Design the box that carries a drone's battery in and out of its hull like a drawer, 3,000 a year, closed by a 0.3 film lid and bonded at its rear to the hull's end cap. It holds three stacked pouch cells of 24 x 55 x 5 mm that may swell by a tenth, and ahead of them a 1.5 foam pad and a 1 mm circuit board 22 x 15 with 1.1 high parts; at the front a connector 12.4 wide, 4.4 high and reaching 4.5 inside, centred 1.7 below the mid-height of box and lid together, must float 0.5 each way, sideways and in height, and is held by a flange 21 wide, 15.6 high and 1 thick behind the front wall. The hull's frames leave an opening of 27.6 x 18.6 with a slot 4 wide and 1.5 deeper, which the first frame has on the floor side only, and the box must not go in upside down.

Lithium cells want a flame-retardant housing, so it is PC-ABS V0, in a grade that holds this rating at 1 mm, since many hold it only from 1.5. The opening leaves little to spend on walls: at 1.05 mm the box is 27.2 wide and, with its lid, 17.95 high, which runs freely in the frames.

The pocket is 16.6 deep. The cells take 15, and the other 1.6 covers their swelling under the lid. It is 24.8 wide at its floor and drafted 0.55 degrees, so the cells drop in with 0.4 a side.

The connector drops into a notch in the front wall, open at the top and 13.4 wide at its foot. Its flange sits between that wall and two ribs, free to float. Beside the notch a low bevelled lip stands as high as the lid and leads its edge past the frames.

A key 3 wide and 1.5 high under the nose runs in the floor slot. Turned over, it meets the first frame. The mould parts at the rim, and one core forms inside and notch. The core runs on through the wall into a recess in the cavity, and the two slide shut on each other at the notch's sides. At the pocket's 0.55 degrees they would gall and flash, so these sides open by 3 degrees, to 14.8 wide at the rim, which the flange still covers.

The model, in FreeCAD:

```python
"""Battery carrier. y = 0 is its front face. It shuts the cells in; a lip on the front wall leads the lid into the bay."""

import math
import FreeCAD as App
import Part
from FreeCAD import Vector

CELL, CELL_PLAY, SWELL = (24, 55, 5), (0.4, 0.9), 1.6   # play beside and behind them, at the pocket's floor; they may swell by a tenth under the lid
CELL_PAD = (22, 1.5)
PROTECTION = (22, 15, 1)
PROTECTION_Y = 6
CARRIER_WALL = 1.05
LID_T = 0.3
LID_R = 1.2
CARRIER_KEY = (3, 5, 1.5)                   # under its nose: upside down, it stops at the first frame
BATTERY_SOCKET = (12.4, 4.4, 6.7)
SOCKET_FLANGE = (21, 1)
SOCKET_RIB = (4, 1.4)
FLOAT = 0.5
BATTERY_PLUG = (12, 5)
MOTOR_BOARD_Z = -5.4
MOTOR_BOARD_T = 1.2
POCKET_DRAFT = (3 * CELL[2] + SWELL) * math.tan(math.radians(0.55))
CARRIER_W, CARRIER_H = CELL[0] + 2 * (CELL_PLAY[0] + POCKET_DRAFT + CARRIER_WALL), CARRIER_WALL + 3 * CELL[2] + SWELL + LID_T
CARRIER_TOP, CARRIER_FLOOR = CARRIER_H / 2 - LID_T, CARRIER_WALL - CARRIER_H / 2
CELLS_Y = PROTECTION_Y + PROTECTION[2] + CELL_PAD[1]
CARRIER_L = CELLS_Y + CELL[1] + CELL_PLAY[1] + POCKET_DRAFT + CARRIER_WALL
FLANGE_Y = CARRIER_WALL + POCKET_DRAFT + 0.1
MOTOR_BOARD_TOP = MOTOR_BOARD_Z + MOTOR_BOARD_T
PLUG_Z = MOTOR_BOARD_TOP + BATTERY_PLUG[1] / 2
BOTH = (1, -1)


def rectangle(w, l, z):
    x, y = w / 2, l / 2
    return Part.makePolygon([Vector(-x, -y, z), Vector(x, -y, z), Vector(x, y, z), Vector(-x, y, z), Vector(-x, -y, z)])


def rounded_rectangle(w, l, r, z):
    """Outline around the middle of the carrier."""
    corners = []
    for i, (sx, sy) in enumerate(((1, 1), (-1, 1), (-1, -1), (1, -1))):
        centre = Vector(sx * (w / 2 - r), CARRIER_L / 2 + sy * (l / 2 - r), z)
        angles = [math.radians(90 * i + a) for a in (0, 45, 90)]
        corners.append([centre + Vector(r * math.cos(a), r * math.sin(a), 0) for a in angles])
    edges = []
    for i, corner in enumerate(corners):
        edges.append(Part.Arc(*corner).toShape())
        edges.append(Part.LineSegment(corner[2], corners[(i + 1) % 4][0]).toShape())
    return Part.Wire(edges)


def drafted_block(w, l, r, height):
    """Block that hangs from CARRIER_TOP and narrows downwards."""
    d = height * math.tan(math.radians(0.55))
    return Part.makeLoft([
        rounded_rectangle(w, l, r, CARRIER_TOP),
        rounded_rectangle(w - 2 * d, l - 2 * d, r - d, CARRIER_TOP - height),
    ], True, True)


depth, (key_w, key_l, key_h), (flange_w, flange_t) = CARRIER_TOP + CARRIER_H / 2, CARRIER_KEY, SOCKET_FLANGE
carrier = drafted_block(CARRIER_W, CARRIER_L, LID_R, depth)
carrier = carrier.makeChamfer(0.5, [e for e in carrier.Edges if e.CenterOfMass.z < -CARRIER_H / 2 + 0.01])

lip_section = [(0, CARRIER_TOP), (CARRIER_WALL, CARRIER_TOP), (CARRIER_WALL, CARRIER_H / 2), (CARRIER_WALL - 0.3, CARRIER_H / 2), (0, CARRIER_TOP)]
lip = Part.Face(Part.makePolygon([Vector(-CELL[0] / 2, y, z) for y, z in lip_section])).extrude(Vector(CELL[0], 0, 0))
key = Part.makeBox(key_w, key_l, key_h, Vector(-key_w / 2, 1, -CARRIER_H / 2 - key_h))
carrier = carrier.multiFuse([lip, key]).removeSplitter()

carrier = carrier.cut(drafted_block(CARRIER_W - 2 * CARRIER_WALL, CARRIER_L - 2 * CARRIER_WALL, 0.3, depth - CARRIER_WALL))

# ribs behind the socket's flange
rib_w, rib_t = SOCKET_RIB
rib_h = CARRIER_TOP - CARRIER_FLOOR - 0.1
rib_d = rib_h * math.tan(math.radians(0.55))
ribs = []
for s in BOTH:
    rib = Part.makeWedge(-rib_w / 2, 0, -rib_t / 2, -rib_t / 2 + rib_d, -rib_w / 2 + rib_d,
                         rib_w / 2, rib_h, rib_t / 2, rib_t / 2 - rib_d, rib_w / 2 - rib_d)
    rib.Placement = App.Placement(
        Vector(s * (flange_w / 2 + 0.6), FLANGE_Y + flange_t + 0.05 + rib_t / 2, CARRIER_FLOOR),
        App.Rotation(Vector(1, 0, 0), 90))
    ribs.append(rib)
carrier = carrier.multiFuse(ribs).removeSplitter()

# the socket drops into this notch
notch_w, notch_l, notch_z = BATTERY_SOCKET[0] + 2 * FLOAT, 2 * FLANGE_Y, PLUG_Z - BATTERY_SOCKET[1] / 2 - FLOAT
notch_d = CARRIER_H * math.tan(math.radians(3))                                    # core and cavity slide shut on its sides
notch = Part.makeLoft([
    rectangle(notch_w, notch_l, notch_z),
    rectangle(notch_w + 2 * notch_d, notch_l + 2 * notch_d, notch_z + CARRIER_H),
], True, True)
carrier = carrier.cut(notch)

result = carrier
Part.show(result)
```
